Four servo drives stand side by side in a 48 V robot, and this piece joins one pole of all four to the supply. Their M4 terminals are 30 mm apart in a row, and the other pole's row runs parallel, 20 mm away, with a 3 mm insulating rib between them; the supply arrives at one of the terminals on a cable lug with a 10 mm palm. It carries 40 A for good and 100 A in short peaks under an insulating cover, and 600 are needed a year.

Wire links would put two lugs under most of the screws. A single bar needs one screw at each drive and leaves only the supply's lug to add.

It is 2 mm copper, 12 mm wide and 106 mm long, with four 4.5 mm holes 30 mm apart. The narrowest section, beside a hole, is (12 − 4.5) × 2 = 15 mm². That gives 2.7 A/mm² at 40 A and 6.7 in a peak, so it stays cool even under a cover. The width carries the whole palm of the lug and leaves 8 mm between the two poles, enough for the rib. The bar is laser cut with rounded corners, then tinned so that the joints do not oxidise.

The model, in FreeCAD:

```python
"""Busbar."""

import FreeCAD as App
import Part
from FreeCAD import Vector

DRIVES_X = (-146, -176, -206, -236)
BUSBAR_W = 12
TERMINAL_X = 9
THIN = 2
CLEAR = {3: 3.4, 4: 4.5, 5: 5.5, 6: 6.6, 8: 9, 10: 11}  # ISO 273 medium


def punch(plate, points, d):
    """Round holes through the plate."""
    return plate.cut([Part.makeCylinder(d / 2, THIN + 2, Vector(x, y, -1)) for x, y in points])


TERMINALS_X = [x + TERMINAL_X for x in DRIVES_X]
BUSBAR_L, BUSBAR_X = TERMINALS_X[0] - TERMINALS_X[-1] + 16, (TERMINALS_X[0] + TERMINALS_X[-1]) / 2

bar = Part.makeBox(BUSBAR_L, BUSBAR_W, THIN, Vector(BUSBAR_X - BUSBAR_L / 2, -BUSBAR_W / 2, 0))
bar = bar.makeFillet(2, [e for e in bar.Edges if e.BoundBox.ZLength > THIN / 2])
bar = punch(bar, [(x, 0) for x in TERMINALS_X], CLEAR[4])

result = bar
Part.show(result)
```
